This is the cover over the base of a desktop chocolate printer. The print plate slides above it on four posts, driven from below. Datum: table height, midway between the two towers' front faces; y runs to the rear.

- Towers' inner faces at x = ±128.
- Base side walls: outer faces at x = ±126, with M3 threads, set back 1.1 mm in 4.2 mm holes, at (y, z) = (−96, 16), (−96, 36), (−66, 16), (−66, 36), (214, 26) and (256, 26).
- Rear wall: top edge at z = 56.5, outer face at y = 273.
- Posts, 7 mm across, sweep y = −78.5 to 128.5 at x = ±85.
- Moving screw heads pass below at z = 55.2; the plate's underside is at z = 70.
- Floor and wires run out sideways below z = 28, from y = 24 to 175.
- Front no further than y = −120; close the base there.
- Wiped daily, chocolate spills; no sharp front edge. 400 a year.

One folded sheet covers top, front and both sides without a joint on top. I use 1.5 mm aluminium 5052, laser-cut, folded and anodised; 400 a year doesn't pay for a die.

It is 255 mm wide, which leaves 0.5 mm to each tower. Its underside rests on the rear wall at z = 56.5, 1.3 mm above the moving screw heads. The two slots are 9 mm wide and run from y = −80 to 130, so the posts keep 1 mm at the sides and 1.5 mm at the ends.

The front bends down at a 12 mm radius, easy to wipe, and a lip turned under at 45° stiffens its edge. At x = ±127.5 the front ends in laser-cut edges, which, left square, can cut a hand that wipes round them. Their outer corners are therefore rounded to 0.5 mm, from the top bend to the end of the lip, before anodising. Notches relieve the corners where the cheeks fold beside the nose. Between y = 22 and 186 the cheeks stop at z = 30 for floor and wires.

A flush M3 head is 1.86 mm deep, more than the sheet. The countersinks therefore run into 4.7 mm holes, and the cone's point passes on into the wall behind.

The part in CadQuery (millimetres):

```python
"""Deck."""

import math

import cadquery as cq

SIDES = (-1, 1)
FLUSH_HEAD = {3: 6.72}  # ISO 10642
THIN, FOLD_GAP = 1.5, 0.5  # the gap that a folded piece is given
HALF = 128
DECK_HALF = HALF - FOLD_GAP
BASE_FRONT, DECK_Z, NOSE_R, LIP, SKIRT_Z = -108, 58, 12, 7, 2
NOSE_EDGE = 0.5  # rounds the front's laser-cut ends, where hands wipe; before anodising
BASE_BACK = 273
CHEEK_SCREWS = [(y, z) for y in (-96, -66) for z in (16, 36)]
CHEEK_SCREWS += [(214, 26), (256, 26)]
DECK_SLOT = (9, -80, 130)  # width, from, to
WIRE_GAP_Z = 30  # up to here the cheeks leave floor and wires a way into the towers
POST_X = 85
TOWER_D = 185
FRAME_Y = 24


def block(xs, ys, zs):
    size = (abs(xs[1] - xs[0]), abs(ys[1] - ys[0]), abs(zs[1] - zs[0]))
    return cq.Workplane(origin=(sum(xs) / 2, sum(ys) / 2, sum(zs) / 2)).box(*size)


nose_y, seam = BASE_FRONT + NOSE_R, THIN + 0.5
lip_z, top = SKIRT_Z - 1 + LIP, DECK_Z - 3 * THIN

# top and skirts
deck = (
    block((-DECK_HALF, DECK_HALF), (nose_y + THIN, BASE_BACK), (SKIRT_Z, DECK_Z))
    .edges("|Y and >Z")
    .fillet(2 * THIN)
    .faces("<Z or <Y or >Y")
    .shell(-THIN)
)

# nose and lip
nose_out, lip_out = (BASE_FRONT, DECK_Z), (BASE_FRONT, lip_z)
nose_in = (BASE_FRONT + THIN, DECK_Z - THIN)
lip_in = (BASE_FRONT + THIN, lip_z + THIN * math.tan(math.radians(22.5)))
lip_end = (BASE_FRONT + LIP, lip_z - LIP)
across = THIN / math.sqrt(2)
nose = (
    cq.Workplane("YZ")
    .workplane(offset=-DECK_HALF)
    .polyline(
        [
            (nose_y + THIN, DECK_Z),
            nose_out,
            lip_out,
            lip_end,
            (lip_end[0] + across, lip_end[1] + across),
            lip_in,
            nose_in,
            (nose_y + THIN, DECK_Z - THIN),
        ]
    )
    .close()
    .extrude(2 * DECK_HALF)
)
for bend, radius in [(nose_in, NOSE_R - THIN), (lip_in, THIN), (nose_out, NOSE_R), (lip_out, 2 * THIN)]:
    nose = nose.edges(cq.selectors.NearestToPointSelector((0, *bend))).fillet(radius)
deck = deck.union(nose)

for s in SIDES:  # bend reliefs
    deck = deck.cut(block((s * (DECK_HALF - 3 * THIN), s * DECK_HALF), (nose_y, nose_y + THIN), (top, DECK_Z)))
deck = deck.edges("|Z").edges("<Y").fillet(NOSE_EDGE)  # runs on round both bends to the end of the lip

# the cheeks reach on into the nose
corner = (BASE_FRONT + seam, DECK_Z - seam)
cheek = (
    cq.Workplane("YZ")
    .polyline(
        [
            (nose_y + 9, SKIRT_Z),
            (nose_y + 9, corner[1]),
            corner,
            (corner[0], lip_z + 1),
            (corner[0] + LIP, SKIRT_Z),
        ]
    )
    .close()
    .extrude(THIN)
    .edges(cq.selectors.NearestToPointSelector((THIN / 2, *corner)))
    .fillet(NOSE_R - seam)
    .cut(block((-1, THIN + 1), (nose_y - NOSE_R, nose_y + NOSE_R), (top, top + 10)))
)
for x in (-DECK_HALF, DECK_HALF - THIN):
    deck = deck.union(cheek.translate((x, 0, 0)))

deck = deck.cut(block((-DECK_HALF, DECK_HALF), (FRAME_Y - 2, TOWER_D + 1), (0, WIRE_GAP_Z)))

slots = (
    cq.Workplane(origin=(0, sum(DECK_SLOT[1:]) / 2, DECK_Z))
    .pushPoints([(s * POST_X, 0) for s in SIDES])
    .rect(DECK_SLOT[0], DECK_SLOT[2] - DECK_SLOT[1])
    .extrude(-THIN)
    .edges("|Z")
    .fillet(2)
)
deck = deck.cut(slots)

for s in SIDES:
    side = cq.Plane(origin=(s * DECK_HALF, 0, 0), xDir=(0, s, 0), normal=(s, 0, 0))
    deck = (
        deck.copyWorkplane(cq.Workplane(side))
        .pushPoints([(s * y, z) for y, z in CHEEK_SCREWS])
        .cskHole(4.7, FLUSH_HEAD[3], 90, depth=THIN)
    )

result = deck
```
